A 2.9 kg cleaning robot runs into furniture at 0.3 m/s, and this part must touch the furniture before the hard bumper wall does. Measured from the robot's centre and the floor, that wall is a half ring of 163 mm radius at 14 mm height, leaning inward by 0.6° as it rises. It starts 3 mm ahead of the centre line on both flanks, its lower edge at 15.7 mm meets a cover that must stay removable, and on the right flank an opening begins at 27 mm height, through which a sensor looks above 37 mm; nothing may pass a radius of 185 mm, floor cleaner and damp dust are normal, and 60,000 are needed a year.

Each knock brings ½ × 2.9 × 0.3² = 0.13 J, so a thin soft layer is enough to spare table legs. I choose EPDM, which stands damp and cleaner. It is pressed to its final curve, because a straight length bent round the wall would pull at its ends.

The strip stands about 3 mm proud, to a radius of 166 mm. It runs from 16.5 to 28 mm height: the lower edge stays 0.8 mm above the cover's joint, and the upper one crosses only the lowest millimetre of the opening, well under the sensor's view. The back follows the wall's 0.6° lean, so it lies flat for bonding. The crest sits low, at 17.7 mm, and the mould parts there. Above 25 mm the section slopes back to a 0.7 mm edge. Both ends stop 6 mm short of the wall's ends, with rounded upper corners.

The part in OpenSCAD (millimetres):

```openscad
// Rubbing strip.

$fn = 96;

DRAFT = 0.6;
LEAN = tan(DRAFT);
R = 163;
RUB_R = 166;
HEM_Z = 14;
BUMPER_END = 3;

low = 16.5;
high = 28;

// Radius of the drafted outer wall at a height.
function skin(z, inset = 0) = R - inset - (z - HEM_Z) * LEAN;

module rectangle(x0, x1, y0, y1, r = 0) {
    offset(r = r)
        offset(delta = -r)
            translate([x0, y0])
                square([x1 - x0, y1 - y0]);
}

// Sketches in (y, z), drawn from x0 to x1.
module along_x(x0, x1) {
    translate([x0, 0, 0])
        rotate([90, 0, 90])
            linear_extrude(height = x1 - x0)
                children();
}

intersection() {
    rotate_extrude($fn = 720)
        polygon([
            [skin(low), low],
            [RUB_R - 0.8, low],
            [RUB_R, low + 1.2],
            [RUB_R - 0.2, high - 3],
            [skin(high) + 0.7, high],
            [skin(high), high]
        ]);
    along_x(-180, 180)
        rectangle(BUMPER_END + 6, 200, 0, high + 0.5, 5);
}
```
